This bearing guides the 20 mm chromed rod of an air cylinder where it leaves the front cover.

1. Seat: a 23 mm bore in aluminium, entered from the rear and ending at a step. Measure from that step.
2. An air gallery, 26 mm across, surrounds the bearing from 13 to 28 mm. The bearing bridges it, and must leave it open.
3. A moving collar comes to 34.5 mm at the end of the stroke and must not touch.
4. Rod: 20 f7, sliding at up to 500 mm/s.
5. Side load: up to 2,300 N, greatest at the step end.
6. Up to 1.0 MPa of air, lightly greased at assembly.

The rod pulls sideways at every stroke, so length matters most. I use 34 mm, which leaves 0.5 mm to the collar. The mean pressure is then 2,300/(20 × 34) = 3.4 MPa, with more at the front edge, and phosphor bronze takes that against chrome.

The outside is 23.06 mm for a press fit in the 23 mm seat. Fitting it should close the bore by about 0.045 mm, so the bore is turned to 20.06 mm and settles near 20.015 mm.

That leaves a wall of 1.5 mm. It bridges the gallery unbroken, held by 13 mm of seat in front and 6 mm behind. A plain sleeve needs no holes, since the air only passes round it.

It is turned from bronze tube, with both diameters in one chucking so that they run true to each other. All four edges have 0.4 mm chamfers, which help it into the seat and the rod into it.

The part in FreeCAD (millimetres):

```python
"""Rod bush."""

import FreeCAD as App
import Part
from FreeCAD import Vector

ROD_D = 20
BUSH_PRESS = 0.06
BUSH_CLOSES = 0.045
BUSH_D = 23
BUSH_L = 34


def about_z(profile):
    """The half section of a round piece along Z, from (diameter, z) corners."""
    points = [Vector(d / 2, 0, z) for d, z in profile]
    return Part.Face(Part.makePolygon(points + points[:1]))


def sleeve(outer, bore, length, edge):
    """A ring's half section with all four edges broken."""
    return [(bore + 2 * edge, 0), (outer - 2 * edge, 0), (outer, edge), (outer, length - edge),
            (outer - 2 * edge, length), (bore + 2 * edge, length), (bore, length - edge), (bore, edge)]


ROD_BUSH = sleeve(BUSH_D + BUSH_PRESS, ROD_D + 0.015 + BUSH_CLOSES, BUSH_L, 0.4)

result = about_z(ROD_BUSH).revolve(Vector(0, 0, 0), Vector(0, 0, 1), 360)
Part.show(result)
```
